Design the pin that joins a forked link to a lug on a palletizing robot; 800 are needed a year. All positions run inward from the fork's outer pad. The first fork wall, from 0 to 27 mm, has a 60 mm H7 bore, and six M8 threads on an 84 mm circle round it. Rings of 50 mm bore fill the space from 31 to 99 mm: two tapered roller bearings, centred at 49 and 81 mm, with seal sleeves and a spacer. They must be clamped endwise to set the preload. The far wall, from 103 to 126 mm, holds a loose sleeve with a 50 mm bore, 17 mm deep from 99 mm on; an M12 screw through its end wall draws it against the rings. The joint carries 85 kN across the pin and swings at up to 130°/s in dusty air.

The pin is loaded between two supports, so bending sizes it. The flange's side takes about 39 kN, some 35.5 mm from the nearer bearing's centre. That makes 1.4 kN m, or about 113 MPa in a 50 mm journal. C45 bears that without hardening, because the bearings' inner rings don't turn on the pin. It is turned from bar, drilled and blackened.

The journal is 49.98 mm, so that the rings slide and can be drawn together. A 59.98 mm shank fills the first wall and ends at 31 mm, where its shoulder is the fixed end of the clamped stack. The M12 thread in the far end pulls the sleeve against the other end. The journal stops at 114 mm, 2 mm short of the sleeve's floor, so the screw's force goes into the rings.

A flange, 104 mm across and 12 mm thick, takes the six M8 screws. They keep the pin from turning or creeping out.

The model, in CadQuery:

```python
"""Link pin. Z = 0 is the fork's outer pad, under the flange; Z runs outward, so the brief's positions are negative here."""

import math
import cadquery as cq

POINT = 0.5 / math.tan(math.radians(59))  # length of a drill's point, in diameters
PITCH = 1.75  # M12
PIVOT_BEARING = (50, 80, 20)  # 32010 X
PIN_SHANK = 60
PIN_FLANGE = 104
PIN_CIRCLE = 84
LUG_Z = (143, 211)  # the lug's two faces, measured from the robot's swing axis; the fork's outer pad lies at 242
LINK_Z = (112, 242)


def half_section(points):
    """A sketch to revolve about Z, from (diameter, z)."""
    return cq.Workplane("XZ").polyline([(d / 2, z) for d, z in points]).close()


JOURNAL = PIVOT_BEARING[0] - 0.02
SHANK = PIN_SHANK - 0.02
FLANGE = 12
LEAD = 1
START = LUG_Z[0] - 15 - LINK_Z[1]
SHOULDER = LUG_Z[1] - LINK_Z[1]

# lead chamfers the corners that stand out
link_pin = half_section([
    (0, START),
    (JOURNAL - 2 * LEAD, START),
    (JOURNAL, START + LEAD),
    (JOURNAL, SHOULDER),
    (SHANK - 2 * LEAD, SHOULDER),
    (SHANK, SHOULDER + LEAD),
    (SHANK, 0),
    (PIN_FLANGE - 2 * LEAD, 0),
    (PIN_FLANGE, LEAD),
    (PIN_FLANGE, FLANGE - LEAD),
    (PIN_FLANGE - 2 * LEAD, FLANGE),
    (0, FLANGE),
]).revolve(360, (0, 0, 0), (0, 1, 0))

# screw holes
screw_holes = (
    cq.Workplane("XY", origin=(0, 0, -1))
    .polarArray(PIN_CIRCLE / 2, 0, 360, 6)
    .circle(9 / 2)
    .extrude(FLANGE + 2)
)

# end thread; the tap drill goes three pitches further
THREAD, DEPTH = 12, 24
drill = THREAD - PITCH
drill_end = START + DEPTH + 3 * PITCH
end_thread = half_section([
    (0, START - 0.5),
    (THREAD, START - 0.5),
    (THREAD, START + DEPTH),
    (drill, START + DEPTH),
    (drill, drill_end),
    (0, drill_end + POINT * drill),
]).revolve(360, (0, 0, 0), (0, 1, 0))

result = link_pin.cut(screw_holes).cut(end_thread)
```
